Job: the soft tyre of a small toy car that is pushed by hand over tables and hard floors. It should roll without slipping and look like a real tyre.

From the inner face of the hard rim, measured outward:
- the rim's barrel is 23.4 mm in diameter and 8.8 mm wide;
- a raised band runs round it from 1.8 to 6.7 mm, up to 24.6 mm in diameter;
- the car's deck has its edge 1 mm inboard of this face, and the wheel can wander 0.5 mm toward it.

The axle must sit 15 mm above the floor. The tyre goes on by stretching, without glue, and has to stay on. A hand on the car presses a wheel down with 12.5 N, or 50 N when it leans right above. Quantity: 80,000 a year.

The tyre must stretch twice, once off its mould and once onto the rim, so I mould it in TPE.

It is 30 mm across for the axle height and 8.5 mm wide, starting flush with the rim's inner face to stay clear of the deck. Two lips, each 1.8 mm wide, grip the barrel. Their free diameter is 22.9 mm, 0.5 mm under the rim's. The hollow between them is 4.9 mm wide and takes the raised band, which holds the tyre sideways.

The hollow is 26.4 mm in diameter, so leaving the core stretches the lips by 26.4 / 22.9, about 15 %. The tread needs slides in the mould, and the tyre is free to stretch once they are out.

The tread has five rows of 72 grooves, each row half a pitch on from the last. They are only 0.3 mm deep, which leaves 1.5 mm of the 1.8 mm wall. Shoulders are rounded to 1 mm, and the outer side has a fine ring and slanted marks.

The part in FreeCAD (millimetres):

```python
"""Tyre."""

import math

import FreeCAD as App
import Part
from FreeCAD import Vector

WHEEL_D = 30
TYRE_W, TYRE_WALL, TYRE_SHOULDER = 8.5, 1.8, 1
TREAD_COUNT, TREAD_ROWS, GROOVE_W, GROOVE_DEPTH = 72, 5, 0.5, 0.3
SIDE_MARKS, SIDE_MARK_R, SIDE_MARK_L, SIDE_MARK_SLANT, SIDE_MARK_DEPTH = 36, 13.2, 1.6, 35, 0.15
SIDE_RING_R, SIDE_RING_W = 12.1, 0.3
RIM_D = 23.4
TYRE_STRETCH = 0.5
ORIGIN, Z_AXIS = Vector(0, 0, 0), Vector(0, 0, 1)

outer, lip = WHEEL_D / 2, (RIM_D - TYRE_STRETCH) / 2
row = TYRE_W / TREAD_ROWS

shoulder = outer - TYRE_SHOULDER
bulge = TYRE_SHOULDER * math.sqrt(0.5)
inside = Part.makePolygon([
    Vector(shoulder, 0, TYRE_W),
    # line round the side wall
    Vector(SIDE_RING_R + SIDE_RING_W / 2, 0, TYRE_W),
    Vector(SIDE_RING_R + SIDE_RING_W / 2, 0, TYRE_W - SIDE_MARK_DEPTH),
    Vector(SIDE_RING_R - SIDE_RING_W / 2, 0, TYRE_W - SIDE_MARK_DEPTH),
    Vector(SIDE_RING_R - SIDE_RING_W / 2, 0, TYRE_W),
    Vector(lip, 0, TYRE_W),
    # hollow between the lips
    Vector(lip, 0, TYRE_W - TYRE_WALL),
    Vector(outer - TYRE_WALL, 0, TYRE_W - TYRE_WALL),
    Vector(outer - TYRE_WALL, 0, TYRE_WALL),
    Vector(lip, 0, TYRE_WALL),
    Vector(lip, 0, 0),
    Vector(shoulder, 0, 0),
])
low_shoulder = Part.Arc(
    Vector(shoulder, 0, 0),
    Vector(shoulder + bulge, 0, TYRE_SHOULDER - bulge),
    Vector(outer, 0, TYRE_SHOULDER),
).toShape()
tread = Part.LineSegment(
    Vector(outer, 0, TYRE_SHOULDER), Vector(outer, 0, TYRE_W - TYRE_SHOULDER)
).toShape()
high_shoulder = Part.Arc(
    Vector(outer, 0, TYRE_W - TYRE_SHOULDER),
    Vector(shoulder + bulge, 0, TYRE_W - TYRE_SHOULDER + bulge),
    Vector(shoulder, 0, TYRE_W),
).toShape()
section = Part.Face(Part.Wire(inside.Edges + [low_shoulder, tread, high_shoulder]))
tyre = section.revolve(ORIGIN, Z_AXIS, 360)

for k in range(TREAD_ROWS):  # each row of grooves is set half a pitch on
    groove = Part.makeBox(2 * GROOVE_DEPTH, GROOVE_W, row,
                          Vector(outer - GROOVE_DEPTH, -GROOVE_W / 2, k * row))
    tyre = tyre.cut([groove.rotated(ORIGIN, Z_AXIS, (i + (k % 2) / 2) * 360 / TREAD_COUNT)
                     for i in range(TREAD_COUNT)])

mark = Part.makeBox(SIDE_MARK_L, GROOVE_W, 2 * SIDE_MARK_DEPTH,
                    Vector(-SIDE_MARK_L / 2, -GROOVE_W / 2, TYRE_W - SIDE_MARK_DEPTH))
mark.rotate(ORIGIN, Z_AXIS, SIDE_MARK_SLANT)
mark.translate(Vector(SIDE_MARK_R, 0, 0))
tyre = tyre.cut([mark.rotated(ORIGIN, Z_AXIS, i * 360 / SIDE_MARKS) for i in range(SIDE_MARKS)])

result = tyre.removeSplitter()
Part.show(result)
```
